Lead engineer to whoever takes the propeller's top closure: it keeps two folding blades on their posts and takes their lift.

Datum is the rotor axis. The propeller hub below is a rounded bar, 84 x 26 mm. Its flat-topped posts, 8 mm across with M4 threads, stand 29 mm either side. A middle block, 31 mm long, ends at the same height. Four M3 screws on a 23 mm circle pass through to the motor, at 45° to the bar, and the bar has a 10 mm hole in its middle.

Round each post lies a blade's eye under a 24 mm PTFE washer. A blade lifts up to 44 N, centred about 260 mm from the axis, so its eye tries to tip with 10 N m and pushes up on the closure's outer end. Each aircraft has six, so we need 600 a year. They spin outdoors at up to 3,480 rpm.

Ten newton metres across a 24 mm washer press up with about 420 N, some 12 mm outside the pivot screw. That bends the closure by 5 N m at the screw hole, its weakest section.

A flat plate does the job, 2.5 mm thick and as wide as the hub. With the 4.5 mm hole taken out, 21.5 mm of width remain, and the stress is about 223 MPa. In 6061 that would leave a factor of only 1.2 under a load that repeats with every flight. 7075 gives 2.3, so I choose it.

The plate is milled from sheet, holes included, tumbled to take off the sharp edges, and anodised. I don't have it laser cut: 7075 melts and cracks finely along such a cut, and at the pivot screws' holes those cracks would grow with every flight until a blade came loose. Its outline follows the hub, 84 x 26 mm with round ends, so it covers the washers fully. Four 3.4 mm holes and a 10 mm centre hole match the hub.

CAD program (build123d, mm):

```python
"""Clamp plate."""

import math
from build123d import *

def sin(degrees):
    return math.sin(math.radians(degrees))


def cos(degrees):
    return math.cos(math.radians(degrees))


def polar(radius, degrees):
    return radius * cos(degrees), radius * sin(degrees)


M3_CLEAR = 3.4
M4_CLEAR = 4.5
PROP_PCD = 23
PILOT_D = 10
PIVOT_AT = 29
EYE_D = 26
CLAMP_PLATE_T = 2.5
PROP_HUB_L = 2 * PIVOT_AT + EYE_D
PROP_HOLES = [polar(PROP_PCD / 2, 45 + 90 * k) for k in range(4)]

with BuildPart() as plate:
    with BuildSketch():
        SlotOverall(PROP_HUB_L, EYE_D)
        Circle(PILOT_D / 2, mode=Mode.SUBTRACT)
        with GridLocations(2 * PIVOT_AT, 0, 2, 1):
            Circle(M4_CLEAR / 2, mode=Mode.SUBTRACT)
        with Locations(PROP_HOLES):
            Circle(M3_CLEAR / 2, mode=Mode.SUBTRACT)
    extrude(amount=CLAMP_PLATE_T)

result = plate.part
```
